Carries a robot's swinging wrist and houses its drives. Datum: wrist centre, y back along forearm, z along J5.
- J4 reducer: face y 350, 80 pilot, eight M10 on 118 from 22.5°; behind it twelve M8 nuts on 206, for a straight socket.
- Swing body with reducer: radius 118, z −119 to 68; its bearing 70×100×16 from z 72. Its neck, 158 wide at 120 from J5 and 198 at 182, swings ±120°.
- Lower cheek, separate: face z −95; M12 at (±24,174), (±72,177), (±66,204), (±55,232); 12 mm dowels (±36,208).
- Shaft bearing 17×35×10, y 166.
- Bevel gears in grease: two pairs, 74 across, axes crossing at y 206.1 and 286.6, each gear reaching 52 from there.
- Bevel block: seat z 84, radius 39 about y 206.1 and 286.6; M6 (±49,216.4), (±49,276.4).
- Belts z 94–146 from y 0; rollers z 86, M6 (27.6,102), (27.6,157).
- Bridge z 138: M6 (±66,±15), 8 mm dowels (±66,0).
- Cover z 138: radius 105 at y 0, 96 at 250; M6 on radius 94 at 180–360° by 36°, (±92,72), (±90,144), (±88,216), (±77,290).
- Mastering holes, 8 mm, 10 deep: (0,338) from below, to match the elbow's; (−105,0,100) from the side, to match the swing body's.

Peak 2.7 kN m. Grit. 20 yearly.

Two belts and a set of bevel gears must be enclosed, yet the swing body has to go in between the cheeks. So only the deep cheek is cast with the fork. The other one bolts to a milled pad at z −95 after the swing body is in.

Ductile iron is sand cast on one core, which forms the gear room and the open belt room. All seats are then milled from four sides.

- The belt room is open at the top, so belts and pulleys are fitted from there. Its wall is 23 mm thick at the front and 13 at the back, wide enough for the cover's screws.
- The floor between the belts and the swing body is about 16 mm thick in the middle and 12 at its sides.
- The throat between the cheeks ends at y 156 and widens toward its sides.
- A flute of 13 mm radius along one side lets a socket reach the nuts, one after another as the fork turns.
- Two ledges carry the bridge.

The part in build123d (millimetres):

```python
"""Wrist fork."""

import functools
import math
from typing import NamedTuple
from build123d import *

PITCH = {3: 0.5, 4: 0.7, 5: 0.8, 6: 1, 8: 1.25, 10: 1.5, 12: 1.75, 16: 2, 20: 2.5, 24: 3}
DRAFT = 1.5  # degrees, on all sand castings
SLOPE = math.tan(math.radians(DRAFT))
STOCK = 3  # left on cast faces that are machined; the lower cheek's pad has 10 to 22
SEAT_EASY = 0.02  # a ball bearing's seat over its size, H7; only the inner ring is pressed
EASY = 0.06  # a spigot under its bore
LEAD = 0.5  # lead-in chamfer
GAUGE = (8, 10)  # reamed mastering holes, across and deep: each joint has a pair, which a gauge pin or bridge lines up at its zero
ALONG_X, ALONG_Y, FLIP = Rot(0, 90, 0), Rot(-90, 0, 0), Rot(180, 0, 0)


def tap_drill(m):
    return round(m - PITCH[m] + 0.001, 1)


def run_out(m):
    """How far the tap drill goes beyond a blind thread."""
    return round(1.7 * PITCH[m], 1)


def polar(d, count, start=0):
    """Places on a circle of diameter d."""
    return [Rot(0, 0, start + k * 360 / count) * Pos(d / 2, 0, 0) for k in range(count)]


def spots(*points):
    return [Pos(*p) for p in points]


def corners(w, h):
    return spots(*((x * w / 2, y * h / 2) for x in (-1, 1) for y in (-1, 1)))


class Bolts(NamedTuple):
    """A screwed joint. Each place lies in the joint face, with z toward the head."""
    places: list
    m: int
    grip: float
    length: int

    def at(self, *frames):
        return self._replace(places=[f * p for f in frames for p in self.places])

    @property
    def depth(self):
        return self.length - self.grip + 1.5 * PITCH[self.m]

    @property
    def heads(self):
        return [p * Pos(0, 0, self.grip) for p in self.places]


LINK_LENGTH = 1100
FOREARM = 980


class Reducer(NamedTuple):
    """A two-stage cycloidal reducer, sealed and greased, with its own main bearings and O-ring; z runs in from the output face"""
    name: str
    ratio: int
    kg: tuple  # case, carrier, input
    output: int
    nose: int
    flange: int
    body: int
    levels: tuple  # front and back of the flange, overall length
    shaft: tuple  # input: outside, keyed bore, from, to
    case_bolts: Bolts
    output_bolts: Bolts

    @property
    def seat(self):
        return self.levels[1]

    @property
    def circle(self):
        return 2 * self.output_bolts.places[0].position.length

    @property
    def case(self):
        return self.case_bolts.at(Pos(0, 0, self.seat) * FLIP)


J4_GEAR = Reducer("hollow cycloidal reducer 232, i 61, 1200 N m", 61, (8, 9, 0.5), 150, 176, 232, 170, (28, 65, 105), (64, 48, 60, 105), Bolts(polar(206, 12, 15), 8, 37, 55), Bolts(polar(118, 8, 22.5), 10, 102, 120))
J4_FACE = 350
J4_AT = Pos(0, J4_FACE, 0) * ALONG_Y  # on the fork
OVERRUN, BUFFER_BACK, BUFFER_LONG = 2, 24, 70  # degrees past each end of the range; a buffer's steel back and its polyurethane
BUFFER_HALF = (BUFFER_BACK + BUFFER_LONG) / 2


class Stop(NamedTuple):
    """Two buffers bear on the sides of a lug of the link, and meet two cast abutments of the next piece."""
    hub: Location  # on the joint's axis, in the buffers' seats; x points to the lug
    radius: int
    splay: int
    wide: int
    high: int
    screw: int

    def frame(self, angle, side):
        """The middle of a buffer; x points the way it strikes."""
        return self.hub * Rot(0, 0, angle + side * self.splay) * Pos(self.radius, 0) * Rot(0, 0, 90 * side)

    @property
    def lug(self):
        return self.hub * Pos(self.radius, 0)

    @property
    def buffers(self):
        return [self.frame(0, side) for side in (-1, 1)]

    def abutments(self, low, high):
        """The faces that are struck, for a lug that turns from low to high."""
        return [self.frame(end + side * OVERRUN, side) * Pos(BUFFER_HALF, 0) for end, side in ((low, -1), (high, 1))]

    @property
    def bolts(self):
        return Bolts(spots(*((BUFFER_BACK / 2 - BUFFER_HALF, side * self.wide / 4) for side in (-1, 1))), 8, self.high - 10, self.screw)


LINK_TOP = Pos(0, 0, LINK_LENGTH)
J2_STOP = Stop(Pos(-148, 0, 0) * ALONG_X * Rot(0, 0, 180), 259, 18, 46, 60, 65)  # takes 1.7 kJ in 25 mm
J3_STOP = Stop(LINK_TOP * Pos(-181, 0, 0) * ALONG_X, 205, 22, 56, 40, 45)
PLUG_BOX = (198, 430)  # wide, high
J1_GAUGE_R = 414
PLUG_M = 16
J2_GAUGE_X = -118
NECK_END = J4_FACE + J4_GEAR.seat - FOREARM
ELBOW_END = 245
ELBOW_ROWS = [(NECK_END - STOCK, -117, 117, -69, 169, 112), (-490, -119, 119, -71, 171, 110), (-400, -128, 128, -80, 178, 72), (-300, -130, 130, -92, 190, 50),
              (-170, -130, 130, -112, 216, 44), (0, -130, 130, -142, 256, 44), (130, -130, 130, -170, 288, 48), (ELBOW_END + STOCK, -128, 128, -182, 298, 56)]
BEVEL_BACK = 52
BELT_PITCH = 8
PULLEY_TEETH = 28
J5_BELT, J6_BELT = 800, 640
PULLEY_D = BELT_PITCH * PULLEY_TEETH / math.pi - 1.6
J5_STUB_Y, J6_STUB_Y = ((belt - BELT_PITCH * PULLEY_TEETH) / 2 - slack for belt, slack in ((J5_BELT, 1.4), (J6_BELT, 1.9)))
J6_PULLEY_Z, J5_PULLEY_Z = 94, 122
B6003, B6203, B6007, B6809, B6907, B6914, B6013 = (17, 35, 10), (17, 40, 12), (35, 62, 14), (45, 58, 7), (35, 55, 10), (70, 100, 16), (65, 100, 18)
SEAT_6003, SEAT_6203, SEAT_6007, SEAT_6809, SEAT_6907, SEAT_6914, SEAT_6013 = (size[1] + SEAT_EASY for size in (B6003, B6203, B6007, B6809, B6907, B6914, B6013))
J4_BOSS = (80, J4_FACE - J5_STUB_Y - BEVEL_BACK + B6809[2])  # the J4 reducer's pilot, which enters the fork
CHEEK_UNDER = 72
CHEEK_FLOOR = 84
CHEEK_TOP = 138
CHEEK_PLAN = (105, 250, 96)  # radius at the wrist, centre and radius at the back
BELT_ROOM = (82, 255, 78)
THROAT, THROAT_R, FORK_PAD = 156, 52, -95
THROAT_FLARE = (130, 10, 36, 24)  # so far from the middle it is higher, deeper and rounder by
FORK_ROWS = [(70, -100, 100, -60, 120, 16), (150, -103, 103, -104, 128, 26), (220, -112, 112, -116, 130, 62), (290, -116, 116, -118, 124, 100), (J4_FACE + STOCK, -116, 116, -118, 118, 111)]
THIN_ROWS = [(25, -105, 105, -167, -131, 10), (55, -105, 105, -167, -131, 10), (105, -102, 102, -164, -122, 10), (150, -96, 96, -152, -92, 9), (200, -86, 86, -134, -91, 8), (252, -66, 66, -112, -91, 7)]
THIN_BOLTS = Bolts(spots(*((s * x, y) for s in (-1, 1) for x, y in ((24, 174), (72, 177), (66, 204), (55, 232)))), 12, 14, 30).at(Pos(0, 0, FORK_PAD) * Rot(0, 180, 0))  # hold 3,900 N m by friction
THIN_PINS, THIN_PIN = [Pos(x, 208, FORK_PAD) for x in (-36, 36)], (12, 24)  # ISO 8734, m6; pressed into the fork, captive under the cheek
PIN = (8, 20)  # ISO 2338
COVER_BOLTS = Bolts([Rot(0, 0, a) * Pos(94, 0, CHEEK_TOP) for a in (180, 216, 252, 288, 324, 0)] + spots(*((s * x, y, CHEEK_TOP) for s in (-1, 1) for x, y in ((92, 72), (90, 144), (88, 216), (77, 290)))), 6, 8, 20)
BLOCK_R = 39
BLOCK_EARS = (116, 84)
BLOCK_TOP = 92
BLOCK_Y = (J5_STUB_Y + J6_STUB_Y) / 2
BLOCK_BOLTS = Bolts(corners(98, 60), 6, BLOCK_TOP - CHEEK_FLOOR, 16).at(Pos(0, BLOCK_Y, CHEEK_FLOOR))
LEDGE = (54, 50, 20)
BRIDGE_BOLTS, BRIDGE_PINS = Bolts(corners(132, 30), 6, 12, 25).at(Pos(0, 0, CHEEK_TOP)), spots((-66, 0, CHEEK_TOP), (66, 0, CHEEK_TOP))
ROLLER_TEETH = 22
ROLLER_PUSH = 20
ROLLER_THROW = 7
ROLLER_HIGH = 38
ROLLER_RISER = J5_PULLEY_Z - J6_PULLEY_Z
ROLLER_D = PULLEY_D - BELT_PITCH * (PULLEY_TEETH - ROLLER_TEETH) / math.pi
ROLLER_X, ROLLER_SEAT = (PULLEY_D - ROLLER_D) / 2 + ROLLER_PUSH, CHEEK_FLOOR + STOCK - 1
ROLLERS = {5: Pos(ROLLER_X, 150, ROLLER_SEAT + ROLLER_RISER), 6: Pos(ROLLER_X, 95, ROLLER_SEAT)}
ROLLER_BOLTS = {j: Bolts([ROLLERS[j] * Pos(0, ROLLER_THROW, -riser)], 6, ROLLER_HIGH + riser, long) for j, riser, long in ((5, ROLLER_RISER, 75), (6, 0, 45))}
ROLLER_SPOT = 18
FORK_PLUGS = [Pos(x, THROAT + 11, -8) * Rot(90, 0, 0) for x in (72, -66)]  # grease inlet
FORK_DIMPLES = [(93, 178, 90), (88, 244, 104)]
THROAT_DIMPLES, THROAT_DIMPLE = [Pos(68, THROAT + 10, z) * Rot(90, 0, 0) for z in (44, -42)], 12
FLUTE_R, FLUTE_AT = 13, Pos(-104, 140, 0) * ALONG_Y * Rot(0, 0, 90)  # lets a straight socket through to each wrist nut as J4 is turned
FORK_SUMP = (200, 268)  # across, from
SWING_R = 118
FLANGE_D = 200
LEFT = Rot(0, -90, 0)
GAUGES = {"base": [Pos(J1_GAUGE_R, 0, PLUG_BOX[1] + 8)],
          "link": [Pos(J2_GAUGE_X, 0, J2_STOP.radius + J2_STOP.wide / 2 - 1), J3_STOP.lug * Pos(0, 0, J3_STOP.high - STOCK)],
          "elbow": [Pos(0, NECK_END + 20, ELBOW_ROWS[0][3]) * FLIP],
          "fork": [Pos(0, J4_FACE - 12, FORK_ROWS[-1][3]) * FLIP, Pos(-CHEEK_PLAN[0], 0, 100) * LEFT],
          "swing": [Pos(-SWING_R, 0, 5) * LEFT, Pos(-100, -190, 0) * LEFT],
          "flange": [Pos(-FLANGE_D / 2, 0, 6) * LEFT]}


def rod(places, d, z0, z1, mode=Mode.ADD):
    """A cylinder along the z of each place."""
    with Locations(*(p * Pos(0, 0, (z0 + z1) / 2) for p in (places if isinstance(places, list) else [places]))):
        Cylinder(d / 2, abs(z1 - z0), mode=mode)


def bore(places, d, z0, z1):
    rod(places, d, z0, z1, Mode.SUBTRACT)


def block(place, w, h, z0, z1, r=0, mode=Mode.ADD, taper=0):
    """A rounded rectangle, extruded from z0 to z1 of the place."""
    with BuildSketch(Plane(place * Pos(0, 0, z0))) as outline:
        RectangleRounded(w, h, r) if r else Rectangle(w, h)
    extrude(outline.sketch, z1 - z0, taper=taper, mode=mode)


def boss(places, d, z0, z1, mode=Mode.ADD):
    """A cast boss, d across at its end z1, with draft."""
    for place in places if isinstance(places, list) else [places]:
        with Locations(place * Pos(0, 0, z0) * (FLIP if z1 < z0 else Pos())):
            Cone(d / 2 + abs(z1 - z0) * 2 * SLOPE, d / 2, abs(z1 - z0), align=(Align.CENTER, Align.CENTER, Align.MIN), mode=mode)


def seat(place, d, z0, z1):
    """A bored seat from its mouth z0 to z1, with a lead-in."""
    way = math.copysign(LEAD, z1 - z0)
    revolve(place * profile([(0, z0), (d / 2 + LEAD, z0), (d / 2, z0 + way), (d / 2, z1), (0, z1)]), Axis(place), mode=Mode.SUBTRACT)


def blind(places, m, depth):
    """Tapped holes: the thread at its major diameter, and the tap drill's run-out."""
    r, end = tap_drill(m) / 2, -depth - run_out(m)
    hole = Solid.revolve(profile([(0, end), (r, end), (r, -depth), (m / 2, -depth), (m / 2, 0), (0, 0)]), 360, Axis.Z)
    add([place * hole for place in places], mode=Mode.SUBTRACT)


def tap(bolts, depth=None):
    blind(bolts.places, bolts.m, depth or bolts.depth)


def gauge_holes(piece):
    bore(GAUGES[piece], GAUGE[0], STOCK, -GAUGE[1])


def broken(points, c=LEAD):
    """A turned outline of (r, z), anticlockwise, with its outside corners chamfered."""
    out = []
    for a, b, d in zip(points[-1:] + points, points, points[1:] + points[:1]):
        back, on = Vector(a) - Vector(b), Vector(d) - Vector(b)
        if c and b[0] > 0 and on.cross(back).Z > 0.9 * back.length * on.length and min(back.length, on.length) > 2 * c:
            out += [(round(b[0] + v.X * c / v.length, 4), round(b[1] + v.Y * c / v.length, 4)) for v in (back, on)]
        else:
            out.append(b)
    return out


def profile(points, c=0):
    """The face to revolve about z."""
    return Face(Wire.make_polygon([(r, 0, z) for r, z in broken(points, c)]))


def rounded(points, r):
    """A polygon with rounded corners."""
    face = Face(Wire.make_polygon(points))
    return face.fillet_2d(r, face.vertices())


def egg(r0, y, r1):
    """Two circles on the y axis and their tangents."""
    s = (r0 - r1) / y
    c = math.sqrt(1 - s * s)
    a, b, d, e = (r0 * c, r0 * s), (r1 * c, y + r1 * s), (-r1 * c, y + r1 * s), (-r0 * c, r0 * s)
    return Face(Wire([Edge.make_line(a, b), Edge.make_three_point_arc(b, (0, y + r1), d), Edge.make_line(d, e), Edge.make_three_point_arc(e, (0, -r0), a)]))


def section(row, part, along):
    """A rounded box section, drafted to both sides of the parting x = part."""
    s, x0, x1, v0, v1, r = row
    a, b = SLOPE * (part - x0), SLOPE * (x1 - part)
    points = [(part, v1), (x0, v1 - a), (x0, v0 + a), (part, v0), (x1, v0 + b), (x1, v1 - b)]
    face = Face(Wire.make_polygon([(x, v, s) if along == "z" else (x, s, v) for x, v in points]))
    return face.fillet_2d(r, [v for v in face.vertices() if abs(v.X - part) > 1e-6])


def faired(rows, count):
    """Rows on curves that pass through the given ones without overshooting, closer together at the ends."""
    rates = [[(v - u) / (b[0] - a[0]) for u, v in zip(a, b)] for a, b in zip(rows, rows[1:])]
    slopes = [rates[0], *([2 * p * q / (p + q) if p * q > 0 else 0 for p, q in zip(a, b)] for a, b in zip(rates, rates[1:])), rates[-1]]
    for i in range(count):
        u = i / (count - 1)
        s = rows[0][0] + (rows[-1][0] - rows[0][0]) * (0.4 * u + 0.3 * (1 - math.cos(math.pi * u)))
        k = max(j for j in range(len(rows) - 1) if rows[j][0] <= s)
        h = rows[k + 1][0] - rows[k][0]
        t = (s - rows[k][0]) / h
        yield [(1 + 2 * t) * (1 - t) ** 2 * a + t * (1 - t) ** 2 * h * p + t * t * (3 - 2 * t) * b + t * t * (t - 1) * h * q for a, b, p, q in zip(rows[k], rows[k + 1], slopes[k], slopes[k + 1])]


def hull(rows, part=0, along="y", count=12):
    """A smooth body through the rows."""
    return Solid.make_loft([section(row, part, along).outer_wire() for row in faired(rows, count)])


def throat(side):
    """The gap between the cheeks, which widens from the middle to one side."""
    half, high, deep, wider = THROAT_FLARE
    with BuildPart() as gap:
        for k in range(8):
            x, flare = half * k / 7, (k / 7) ** 4
            top, back = CHEEK_UNDER - 1 + SLOPE * x + high * flare, THROAT + 2 * SLOPE * x + deep * flare
            add(rounded([(side * x, y, z) for y, z in ((-300, top), (back, top), (back, -220), (-300, -220))], THROAT_R + wider * flare))
        loft()
    return gap.part


def flute(wall):
    extrude(FLUTE_AT * egg(FLUTE_R + wall, 30, FLUTE_R + wall + 4), J4_FACE, dir=(0, 1, 0), mode=Mode.SUBTRACT)


@functools.cache
def fork_body():
    with BuildPart() as body:
        add(hull(FORK_ROWS))
        extrude(Pos(0, 0, 30) * egg(*CHEEK_PLAN), CHEEK_TOP + STOCK - 30, dir=(0, 0, 1))
        for side in (1, -1):
            add(throat(side), mode=Mode.SUBTRACT)
        for x, y, z in FORK_DIMPLES:
            for turn in (90, -90):
                boss(Pos(0, y, z) * Rot(0, turn, 0), 18, 130, x, Mode.SUBTRACT)
        flute(0)
    return body.part


def block_outline(play=0):
    return Pos(0, J6_STUB_Y) * egg(BLOCK_R - play, J5_STUB_Y - J6_STUB_Y, BLOCK_R - play)


@functools.cache
def fork_room():
    """The bevel gears' room and the belts' room"""
    with BuildPart() as room:
        front, back = THROAT + 22, J4_FACE - 22
        extrude(rounded([(x, front, z) for x, z in ((-88, -70), (88, -70), (88, 62), (-88, 62))], 45), back - front, dir=(0, 1, 0))
        with BuildPart():
            rod(ALONG_Y, *FORK_SUMP, back)
            block(Pos(0, back), 300, 300, 40, 200, mode=Mode.SUBTRACT)
        flute(12)
        rod(ALONG_Y, J4_BOSS[0] - 2 * STOCK, back - 1, J4_FACE + 10)
        extrude(Pos(0, 0, 22) * block_outline(-1), 40, dir=(0, 0, 1))
        extrude(Pos(0, 0, 22) * block_outline(STOCK), CHEEK_TOP, dir=(0, 0, 1))
        extrude(Pos(0, 0, CHEEK_FLOOR + STOCK) * egg(*BELT_ROOM), 70, dir=(0, 0, 1))
        rod(Pos(), B6914[1] - 2 * STOCK, CHEEK_UNDER - 10, CHEEK_TOP)
        for side in (-1, 1):
            block(Pos(side * (LEDGE[0] + 20), 0), 40, LEDGE[1], CHEEK_TOP - LEDGE[2], CHEEK_TOP + STOCK, 6, Mode.SUBTRACT)
    return room.part


FRONT_BEARING = THROAT + 10  # where the inner shaft ends
FORK_PAD_END = THIN_ROWS[-1][0] + 3

with BuildPart() as fork:
    add(fork_body())
    add(fork_room(), mode=Mode.SUBTRACT)
    bore(J4_AT, 400, 0, 10)
    seat(J4_AT, J4_BOSS[0] + EASY, 0, -24)
    bore(ALONG_Y, SEAT_6003, FRONT_BEARING, FRONT_BEARING + 20)
    bore(ALONG_Y, B6003[1] - 8, FRONT_BEARING - 1, FRONT_BEARING)
    block(Pos(0, 150), 300, 600, CHEEK_TOP, CHEEK_TOP + 10, mode=Mode.SUBTRACT)
    block(Pos(0, BLOCK_Y), BLOCK_EARS[0] + 4, BLOCK_EARS[1] + 20, CHEEK_FLOOR, CHEEK_FLOOR + 10, 12, Mode.SUBTRACT)
    extrude(Pos(0, 0, 60) * block_outline(), 40, dir=(0, 0, 1), mode=Mode.SUBTRACT)
    bore(Pos(), SEAT_6914, CHEEK_UNDER - 10, CHEEK_TOP)
    block(Pos(0, FORK_PAD_END - 85), 260, 170, FORK_PAD - 40, FORK_PAD, mode=Mode.SUBTRACT)
    for bolts in (J4_GEAR.output_bolts.at(J4_AT), COVER_BOLTS, THIN_BOLTS, BRIDGE_BOLTS):
        tap(bolts)
    tap(BLOCK_BOLTS, 12)
    bore(THIN_PINS, THIN_PIN[0], 0, THIN_PIN[1] / 2)
    bore(BRIDGE_PINS, PIN[0], 0, -PIN[1] / 2)
    bore(FORK_PLUGS, 26, 0, 20)
    blind(FORK_PLUGS, PLUG_M, 20)
    bore(THROAT_DIMPLES, THROAT_DIMPLE, 0, 20)
    gauge_holes("fork")
    for bolts in ROLLER_BOLTS.values():
        bore(bolts.places, ROLLER_SPOT, 0, STOCK)
        tap(bolts)

result = fork.part
```
